A rubber strap holds the thumb in a motorised hand trainer. The wearer pulls it tight and this part grips it, with one hand and no tools.

- Datum: a fixed 2 mm pin between two flanges 10 mm apart, on which the part turns.
- The strap is 8 mm wide and 1.5 mm thick. It runs past the pin over a flat face 4.3 mm away on the −x side, and the thumb pulls it toward +y.
- The free tail leaves toward −y.
- Strap pull is 15 N, half of a 30 N knock on the thumb.
- The grip must tighten as the pull rises.
- Opened, the part must let the strap slide freely.
- The outer side, +x, is free for fingers.
- Sweat; ten a year.

An eccentric that turns with the strap's pull grips harder the more it is loaded. The strap leaves 4.3 − 1.5 = 2.8 mm to the pin's axis.

The gripping lobe has a radius of 2 mm about a centre 1.6 mm off the axis, so closed it reaches 3.15 mm and bites about 0.4 mm into the rubber. If the thumb pulls, friction rolls the lobe further in. Turned back about 45° by the lever, the cam offers the strap only its 2.4 mm hub side, and the strap runs free.

The lever's end is about 10 mm from the pin, enough for a fingertip. Cam and lever are one piece of sintered PA12, 9.6 mm wide, with 0.2 mm to each flange. The hole is drilled to about 2.1 mm so that it turns easily on the pin, with 1.35 mm of wall at the hub.

The part in FreeCAD (millimetres):

```python
"""Buckle cam. The eccentric lies behind the pin, so the strap's pull rolls it tighter; lifting the lever frees the strap."""

import FreeCAD as App
import Part
from FreeCAD import Vector
from math import acos, atan2, cos, degrees, hypot, radians, sin

PLAY = 0.2  # a side, in printed pockets
PIN_LOOSE = 2.1
UNDERSIZE = 0.01  # printed holes close up by tenths, and are drilled or reamed afterwards
CUFF_WAY = (26.5, 36.5)


def polar(length, angle):
    return Vector(length * cos(radians(angle)), length * sin(radians(angle)), 0)


def tangents(discs):
    """The straight runs of a line that passes discs (x, y, r) in turn: anticlockwise, or clockwise where r < 0."""
    runs = []
    for (x0, y0, r0), (x1, y1, r1) in zip(discs, discs[1:]):
        out = polar(1, degrees(atan2(y1 - y0, x1 - x0) - acos((r0 - r1) / hypot(x1 - x0, y1 - y0))))
        runs.append((Vector(x0, y0, 0) + out * r0, Vector(x1, y1, 0) + out * r1))
    return runs


def outline(*discs):
    """The outline that runs anticlockwise round discs (x, y, r); r < 0 rounds a hollow corner."""
    runs = tangents([*discs, discs[0]])
    edges = []
    for (a, b), (c, _), (x, y, r) in zip(runs, runs[1:] + runs[:1], discs[1:] + discs[:1]):
        centre = Vector(x, y, 0)
        middle = centre + ((b - centre) + (c - centre)).normalize() * abs(r)
        edges.append(Part.LineSegment(a, b).toShape())
        edges.append(Part.Arc(b, middle, c).toShape())
    return Part.Face(Part.Wire(edges))


height = CUFF_WAY[1] - CUFF_WAY[0] - 2 * PLAY
cam = outline((-1.15, -1.1, 2), (3.6, -8.8, 0.9), (2.8, 3.5, 1.2), (0, 0, 2.4)).extrude(Vector(0, 0, height))
cam = cam.cut(Part.makeCylinder((PIN_LOOSE - UNDERSIZE) / 2, height + 2, Vector(0, 0, -1)))

result = cam
Part.show(result)
```
